This piece holds a gearmotor on a sheet-steel deck above a chain drive. Take as datum the point on the deck under the motor shaft, in the plane of the gearhead's face. The shaft is 34.2 mm up, with a 34 mm pilot round it; the gearhead's centre is 52.2 mm up, with four M6 threads at 36.8 mm each way. The chain runs 33 mm beyond the face, down through a deck opening that spans 16 to 50 mm from the face and 38 mm to each side. It pulls down with up to 730 N and needs 2 mm of adjustment each way. A guard drops over the bracket: its inner walls are 63.5 mm ahead and 68.5 mm behind, its roof 100.5 mm up. The guard's two M4 screws enter from behind, 45 mm from the face, 25 and 78 mm up. 400 a year.

The chain pulls 33 mm off the gearhead's face, a moment of 730 N x 0.033 m = 24 N m at the foot. A flat 4 mm plate would see about 70 MPa there and would lean, taking the sprockets out of line. So I fold it into a channel with two wings 70 mm deep, which stand on the deck either side of the chain's opening and are welded down along their inner sides only, as the guard's walls leave no room for a bead outside.

S235, 4 mm thick, is laser-cut and folded twice. The four M6 holes and the pilot hole are upright slots with 4 mm between centres, which gives the 2 mm each way for chain tension.

The channel is 130.8 mm wide and 99.5 mm high. Its rear wing touches the guard's wall, so the guard's screws pull on solid metal; the play of 1.2 mm is all at the front, and the roof clears by 1 mm. That rear wing has two tapped M4 holes, which 4 mm of steel can hold.

CAD program (CadQuery, mm):

```python
"""Motor bracket. A channel that stands on the deck (the axle cover) at z = 0; the gearhead bears on its face at x = 0, and the chain runs at -x.
The origin is in the middle of the channel's width, 3.1 behind the motor shaft; y points to the rear."""

from math import sqrt
import cadquery as cq

CLEAR = {3: 3.4, 4: 4.5, 4.2: 4.6, 5: 5.5, 6: 6.6, 8: 9, 10: 11}
FRAME_W = 880
FRAME_TOP = 95
COVER_Y = FRAME_W / 2
WHEEL_D = 125
AXLE_Y = 505
AXLE_Z = WHEEL_D / 2
PITCH = 9.525
SPAN_LINKS = 7
SHAFT_DROP = 18
PILOT_D = 34
SHAFT_Z = AXLE_Z + SPAN_LINKS * PITCH
MOTOR_Z = SHAFT_Z + SHAFT_DROP
MOTOR_BOLTS = [(104 / sqrt(8) * i, 104 / sqrt(8) * j) for i in (-1, 1) for j in (-1, 1)]
TENSION = 4
GUARD_W = 135
GUARD_H = 102
GUARD_T = 1.5
GUARD_Y = COVER_Y + GUARD_W / 2
GUARD_PLAY, GUARD_SCREWS = 1.2, [(-45, 25), (-45, 78)]  # from the gearhead's face and above the cover
MOTOR_PLATE_T, MOTOR_PLATE_WING = 4, 70
MOTOR_PLATE_W, MOTOR_PLATE_H = GUARD_W - 2 * GUARD_T - GUARD_PLAY, GUARD_H - 2 * GUARD_T + 0.5
MOTOR_PLATE_Y = GUARD_Y + GUARD_PLAY / 2


def block(length, width, r):
    """Block from the wings' free ends towards the gearhead, with its two front uprights rounded."""
    return (
        cq.Workplane("XY")
        .box(length, width, MOTOR_PLATE_H, centered=(False, True, False))
        .edges("|Z and >X")
        .fillet(r)
        .translate((-MOTOR_PLATE_WING, 0, 0))
    )


half, shift = MOTOR_PLATE_W / 2, AXLE_Y - MOTOR_PLATE_Y
outside = block(MOTOR_PLATE_WING, MOTOR_PLATE_W, 2 * MOTOR_PLATE_T)
inside = block(MOTOR_PLATE_WING - MOTOR_PLATE_T, MOTOR_PLATE_W - 2 * MOTOR_PLATE_T, MOTOR_PLATE_T)

bolt_slots = (
    cq.Workplane("YZ")
    .pushPoints([(shift + y, MOTOR_Z - FRAME_TOP + z) for y, z in MOTOR_BOLTS])
    .slot2D(TENSION + CLEAR[6], CLEAR[6], 90)
    .extrude(-MOTOR_PLATE_T)
)
pilot_slot = (
    cq.Workplane("YZ")
    .pushPoints([(shift, SHAFT_Z - FRAME_TOP)])
    .slot2D(TENSION + PILOT_D + 0.5, PILOT_D + 0.5, 90)
    .extrude(-MOTOR_PLATE_T)
)
guard_holes = (
    cq.Workplane("XZ", origin=(0, half, 0))
    .pushPoints(GUARD_SCREWS)
    .circle(4 / 2)
    .extrude(MOTOR_PLATE_T)
)

result = outside.cut(inside).cut(bolt_slots).cut(pilot_slot).cut(guard_holes)
```
